If a robot's controls fail, an arm can swing up at full speed. A soft stop has to catch it before it hits metal.

- Datum: the shoulder axis, x outward, y up.
- Behind the stop: a flat plate at y = 100.
- Holder: a well from x = 59 to 83, 10 mm wide, open below. At the plate it widens to a recess from x = 55.5 to 86.5, 2.7 mm deep.
- Arm: 8 mm thick. Its top edge is tangent to a 33 mm radius about the axis and falls 4.15 degrees toward the tip.
- No contact up to 30 degrees above level; metal contact comes at 36.5.
- Energy: 6.5 J. The arm's reducer is made for 110 N m at its peak.
- Must stay in place without glue, and be replaceable. Some oil mist.
- 300 a year.

Stopping 6.5 J within 6 degrees, or 0.105 rad, takes 62 N m on average, so the rubber must be stiff but not bottom early. I choose nitrile of 85 Shore A, which stands oil, and cut it from 8 mm sheet by laser. The profile then needs no mould.

The leg is 18 mm wide, from x = 60 to 78. Its lower end is cut to the slope of the arm's edge at 30.5 degrees, so the whole face meets the arm at once and stays clear in normal travel. At mid-width it is 29 mm long and shortens by about 12 mm at the limit. A head 29 mm long and 3 mm thick hangs on the holder's ledges, and the plate nips it by 0.3 mm.

The bulging rubber fills its well after about 5 degrees and then stiffens. Even a torque that rises evenly from zero peaks at twice its mean, 124 N m, and this one rises ever more steeply. At a modulus of about 13 MPa the leg pushes back with 1.4 kN at the limit, on a lever of 0.12 m. I therefore estimate a peak of about 170 N m at the arm, and more from the full well. Most of it comes from the motor's rotor through the reducer and is likely to exceed the 110 N m, so the reducer needs a check after every such crash, before the robot runs again.

The model, in build123d:

```python
"""Stop buffer."""

import math
from build123d import *

SHOULDER_DROP = 100  # plate's underside to the shoulder axes
ARM_L = 290
SWING_UP = 30
OVERRUN = 0.5
BUFFER_AT, BUFFER_W, BUFFER_T = 60, 18, 8
BUFFER_WELL = (59, 83)
BUFFER_EAR = 2.5
BUFFER_HEAD = 3
HUB_D = 66
TIP_D = 24
ARM_TAPER = math.degrees(math.asin((HUB_D - TIP_D) / 2 / ARM_L))
BUFFER_SLOPE = SWING_UP + OVERRUN - ARM_TAPER
WELL_L, WELL_AT = BUFFER_WELL[1] - BUFFER_WELL[0], sum(BUFFER_WELL) / 2


def arm_edge(x, slope):
    """The point of the arm's top edge at x, when that edge rises at slope."""
    return x, HUB_D / 2 / math.cos(math.radians(slope)) + x * math.tan(math.radians(slope))


def buffer_outline():
    inner, outer = BUFFER_AT, BUFFER_AT + BUFFER_W
    with BuildSketch() as outline:
        Polygon(arm_edge(inner, BUFFER_SLOPE), arm_edge(outer, BUFFER_SLOPE), (outer, SHOULDER_DROP), (inner, SHOULDER_DROP), align=None)
        with Locations((WELL_AT, SHOULDER_DROP)):
            Rectangle(WELL_L + 2 * BUFFER_EAR, BUFFER_HEAD, align=(Align.CENTER, Align.MAX))
        fillet(outline.vertices(), 0.5)
    return outline.sketch


with BuildPart() as buffer:
    extrude(buffer_outline(), BUFFER_T / 2, both=True)

result = buffer.part
```
